To find its home angle, the robot's turning shaft needs something that breaks a light beam once per turn.

Use the shaft's axis and the top face of its pulley hub as datum. The hub is 38 mm across and has M3 threads at 15 mm radius, opposite each other. A circlip (DIN 471, 17 x 1), 21 mm across and 1 mm thick, lies on the same face round the shaft; its two lugs reach up to 11.9 mm from the axis, at any angle.

The slotted optical switch points at the axis. Its mouth is 23 mm from the axis and the slot's bottom 32 mm. The slot is 5 mm wide, centred 0.75 mm above the hub's face. The beam must be broken when the two threads stand square to the switch's direction.

The shaft turns at up to 720°/s, indoors, with no load on this part. We need 30 a year.

Nothing loads this part, so a flat laser-cut blank of 1.5 mm stainless 304 does the job. It needs no bend, because the slot is level with the hub's face, and no paint that could chip into the switch. In the 5 mm slot it has 1.75 mm free on either side.

A ring of 38 mm matches the hub and stays 4 mm clear of the switch's mouth. A 23 mm bore would leave 1 mm round the circlip's ring, but the lugs would reach up to 0.4 mm past the bore's edge, and the flag might not lie flat on the hub. So the bore is 24.6 mm: that clears the lugs by 0.4 mm and leaves 1 mm of steel beside the screw holes. One arm, 6 mm wide, reaches 30 mm from the axis: 7 mm into the slot and 2 mm short of its bottom. The two 3.4 mm screw holes stand at right angles to the arm. Tumbling takes off the burrs, and the part is passivated.

The part in FreeCAD (millimetres):

```python
"""R flag."""

import math

import FreeCAD as App
import Part
from FreeCAD import Vector

CLEAR = {3: 3.4, 4: 4.5, 5: 5.5, 6: 6.6, 8: 9}
SHEET = 1.5
WHEEL_HUB_D = 38
WHEEL_SCREW = 15
R_FLAG_REACH, R_FLAG_W, R_FLAG_BORE = 30, 6, 24.6  # the bore clears the circlip's lugs

r = WHEEL_HUB_D / 2
x = R_FLAG_W / 2
y = math.sqrt(r**2 - x**2)  # where the flag leaves the hub

hub = Part.Arc(Vector(-x, y, 0), Vector(0, -r, 0), Vector(x, y, 0)).toShape()
sides = Part.makePolygon([
    Vector(x, y, 0),
    Vector(x, R_FLAG_REACH, 0),
    Vector(-x, R_FLAG_REACH, 0),
    Vector(-x, y, 0),
])
flag = Part.Face(Part.Wire([hub] + sides.Edges)).extrude(Vector(0, 0, SHEET))

flag = flag.cut(Part.makeCylinder(R_FLAG_BORE / 2, SHEET))
for sx in (-WHEEL_SCREW, WHEEL_SCREW):
    flag = flag.cut(Part.makeCylinder(CLEAR[3] / 2, SHEET, Vector(sx, 0, 0)))

result = flag
Part.show(result)
```
